The drain pan of an indoor air conditioner has an outlet at each end. The fitter puts the hose on one and must close the other; on another site the two change places, so the closure has to come out by hand and go in again.

The outlet is a polystyrene spigot, 16 mm outside. Its bore is 12.0 mm at the mouth and narrows evenly to 11.5 at a depth of 22 mm. A 30 mm hole in the body surrounds it. Behind the closure stands cold condensate, at most 21 mm deep, for the ten years or so of the unit's life. We need 200,000 a year.

The head is only 21 mm of water, so a light, lasting squeeze is enough. EPDM rubber stays elastic in cold water, and a grade without free oil doesn't harm polystyrene. The plug is compression moulded, with the parting at its flange, clear of the sealing band.

Its body is 12.5 mm across and 12 long. In the narrowing bore that gives 0.5 mm of squeeze at the mouth and 0.8 at the inner end. A further 2 mm taper to 10.6, so that the plug finds the hole by feel.

It is hollow from outside, with a wall of about 2.3 mm, so the rubber can give inward and a thumb can press it home; a solid bung would be much stiffer. The inner end stays closed, 2.5 mm thick. A 19 mm flange stops it at the mouth and overhangs the spigot by 1.5 mm all round, for fingertips to pull.

The part in CadQuery (millimetres):

```python
"""Drain plug. . A hollow bung for the spare spigot, pulled out by its flange."""

from math import radians, tan
import cadquery as cq

SPIGOT_D = 16
SPIGOT_BORE = 11.5

flange_r = (SPIGOT_D + 3) / 2
plug_r = (SPIGOT_BORE + 1) / 2
tip_r = plug_r - 2 * tan(radians(25))
hollow_r = 8 / 2
hollow_end_r = hollow_r - 13.5 * tan(radians(1))

result = (
    cq.Workplane("XZ")
    .polyline([
        (0, 11.5),
        (hollow_end_r, 11.5),
        (hollow_r, -2),
        (flange_r, -2),
        (flange_r, 0),
        (plug_r, 0),
        (plug_r, 12),
        (tip_r, 14),
        (0, 14),
    ])
    .close()
    .revolve(360, (0, 0, 0), (0, 1, 0))
)
```
